Between the rear cover of a servo motor and its housing, a seal must keep out dust and water jets (IP55) at up to 80 °C. From the motor axis, the cover's face follows a 60 mm square with corners cut back to walls 20 mm out, and the housing's, smaller by its casting draft, a 59.5 mm square with walls 19.4 mm out; the housing is open to 51 mm, and four 5.8 mm cover pegs at radius 30 mm (60°, then every 90°), each under an 8.4 mm column and in a 6.1 mm recess, hold the faces 0.6 mm apart. A lead's rubber bush presses its flat on the seal at 0°, three 5.4 mm encoder posts stand at radius 21.5 mm (45°, 165°, 285°), and the yearly need is 20,000.

NBR sheet of 0.8 mm, closed to 0.6 mm by the pegs, is squeezed by a quarter whatever the screws do. It is flat and needs no moulded lip, so a steel-rule die cuts it.

The 52 mm bore stays 0.5 mm back from the housing's opening, and the rim stays 0.2 mm inside the cover's 60 mm square, about level with the housing. In the corner reliefs it stands 0.3 mm past the housing but 0.3 mm inside the cover, which does no harm. Closed holes round the pegs would leave only 0.7 mm of rubber at the rim, which would tear, so the 6.2 mm openings run out to the edge. The seal passes inside each peg instead, on a web 3.1 mm wide that clears the encoder posts.

Only about 1.1 mm of that web lies between column and housing. It is the narrowest part of the seal and the place to watch in the water test.

CAD program (FreeCAD, mm):

```python
"""Gasket."""

import math
import FreeCAD as App
import Part
from FreeCAD import Vector

SIDE = 60
RELIEF = 20  # from the axis to the walls of the corner reliefs
EDGE_R, ROOT_R = 2.5, 3
SCREW_R = 30
COVER_ANGLE = 60
PEG_D = 5.8
PEG_PLAY = 0.3
GASKET_T, GASKET_ID, GASKET_WEB = 0.8, 52, 3.1  # squeezed by a quarter


def polar(radius, angle):
    return radius * math.cos(math.radians(angle)), radius * math.sin(math.radians(angle))


def turned_by(points, angle):
    c, s = polar(1, angle)
    return [(x * c - y * s, x * s + y * c) for x, y in points]


def upright_edges(shape, points):
    """The edges along Z that stand on the given points."""
    return [
        e for e in shape.Edges
        if e.BoundBox.ZLength > GASKET_T / 2
        and any(math.hypot(e.CenterOfMass.x - x, e.CenterOfMass.y - y) < 0.01 for x, y in points)
    ]


def body_outline(height, flat=SIDE / 2, relief=RELIEF, edge=EDGE_R, root=ROOT_R):
    """The square with its four corner reliefs."""
    corner = [(flat, relief), (relief, relief), (relief, flat)]
    points = [p for k in range(4) for p in turned_by(corner, 90 * k)]
    wire = Part.makePolygon([Vector(x, y, 0) for x, y in points + points[:1]])
    body = Part.Face(wire).extrude(Vector(0, 0, height))
    roots = points[1::3]
    edges = points[0::3] + points[2::3]
    body = body.makeFillet(root, upright_edges(body, roots))
    return body.makeFillet(edge, upright_edges(body, edges))


def around(shape):
    """Four copies about the axis, at the cover holes."""
    return [shape.rotated(Vector(0, 0, 0), Vector(0, 0, 1), COVER_ANGLE + 90 * k) for k in range(4)]


gap = PEG_D + PEG_PLAY + 0.1
screw = Vector(SCREW_R, 0, 0)

# the opening leaves a web around each cover hole
webs = around(Part.makeCylinder(gap / 2 + GASKET_WEB, GASKET_T, screw))
opening = Part.makeCylinder(GASKET_ID / 2, GASKET_T)
opening = opening.rotated(Vector(0, 0, 0), Vector(0, 0, 1), COVER_ANGLE).cut(webs)

# slots from the cover holes out through the rim
slot = Part.makeCylinder(gap / 2, GASKET_T, screw).fuse(
    Part.makeBox(gap, gap, GASKET_T, Vector(SCREW_R, -gap / 2, 0))
).removeSplitter()

gasket = body_outline(GASKET_T, SIDE / 2 - 0.2, RELIEF - 0.3)
gasket = gasket.cut(opening).cut(around(slot)).removeSplitter()

result = gasket
Part.show(result)
```
